The part joins the piston's wrist pin to the crankpin of a model steam engine. A separate cap closes its lower end, since the crank is pressed together for good.

From the crankpin's axis:
- Crankpin: 4.94 mm diameter, between webs 4.2 mm apart. At top dead centre the webs reach 6 mm above the axis.
- Cap: joins on the pin's centre line, 15 mm wide, with two screws 5 mm either side. Their 2.38 mm shanks reach 1.8 mm into this part, followed by M2 threads to 6.8 mm.
- Wrist pin: 2.96 mm diameter, 34 mm up, in a 4.2 mm fork whose root is 3.4 mm beyond the pin.

Load is 18 N along the part, push and pull, at up to 1,500 rpm. Both pins are oiled by hand, with the engine assembled. Make 50 a year.

Brass C360 runs well on steel pins and mills easily. The rod is 4 mm thick, with 0.2 mm of side play between the webs. Pressure on the wrist pin is 18/(2.96 x 4) = 1.5 MPa, so plain reamed holes will do: 5 mm at the crank and 3 mm at the top.

The big end is a 15 x 8 mm block, which gives the M2 threads their depth. Each screw hole starts as a 2.4 mm fitted bore, 2.5 mm deep, so the screw shanks dowel the cap. The eye is reamed last with the cap on, and the two stay a pair.

The shank is 5 mm wide at the foot, with 1.5 mm fillets, and widens to the 6 mm eye.

Oil for the crankpin enters a 2 mm cup in the rear face, 9.5 mm up, clear of the webs at top centre, and runs down a 1.5 mm hole. A 1 mm slanting hole oils the top eye.

The part in OpenSCAD (millimetres):

```openscad
// Connecting rod.

$fn = 96;

CRANKPIN_D = 5;
CONROD_L = 34;
CONROD_T = 4;
SHANK_W = 5;
EYE_R = 3;
CONROD_FILLET = 1.5;
BIG_END_W = 15;
BIG_END_H = 8;
BIG_SCREW_X = 5;
FITTED_D = 2.4;
FITTED_HOLE_L = 2.5;
// oil holes
OIL_D = 1.5;
OIL_CUP_D = 2;
OIL_CUP_L = 2.2;
OIL_UP = 9.5;
EYE_OIL_D = 1;
EYE_OIL_LEAN = 45;
PIN_D = 3;  // hole for the wrist pin

eps = 0.01;

// The cutter for a hole from a point along a direction, given as the turn of the z axis.
module cross_hole(d, at, turn, depth) {
    translate(at)
        rotate(turn)
            translate([0, 0, -eps])
                cylinder(d = d, h = depth + eps);
}

module body() {
    // fillets the inner corners between the shank and the big end
    offset(r = -CONROD_FILLET)
        offset(delta = CONROD_FILLET)
            polygon([
                [-BIG_END_W / 2, 0],
                [BIG_END_W / 2, 0],
                [BIG_END_W / 2, BIG_END_H],
                [SHANK_W / 2, BIG_END_H],
                [EYE_R, CONROD_L],
                [-EYE_R, CONROD_L],
                [-SHANK_W / 2, BIG_END_H],
                [-BIG_END_W / 2, BIG_END_H],
            ]);
}

module profile() {
    difference() {
        union() {
            body();
            translate([0, CONROD_L]) circle(r = EYE_R);
        }
        circle(d = CRANKPIN_D);
        translate([0, CONROD_L]) circle(d = PIN_D);
    }
}

difference() {
    linear_extrude(height = CONROD_T, center = true) profile();

    for (x = [-BIG_SCREW_X, BIG_SCREW_X]) {
        cross_hole(2, [x, 0, 0], [-90, 0, 0], BIG_END_H + CONROD_FILLET);
        cross_hole(FITTED_D, [x, 0, 0], [-90, 0, 0], FITTED_HOLE_L);
    }
    // the big end is oiled from the rear face, above the webs
    cross_hole(OIL_D, [0, 0, 0], [-90, 0, 0], OIL_UP);
    cross_hole(OIL_CUP_D, [0, OIL_UP, -CONROD_T / 2], [0, 0, 0], OIL_CUP_L);
    cross_hole(EYE_OIL_D, [0, CONROD_L, 0], [-90, 0, -EYE_OIL_LEAN], 2 * EYE_R);
}
```
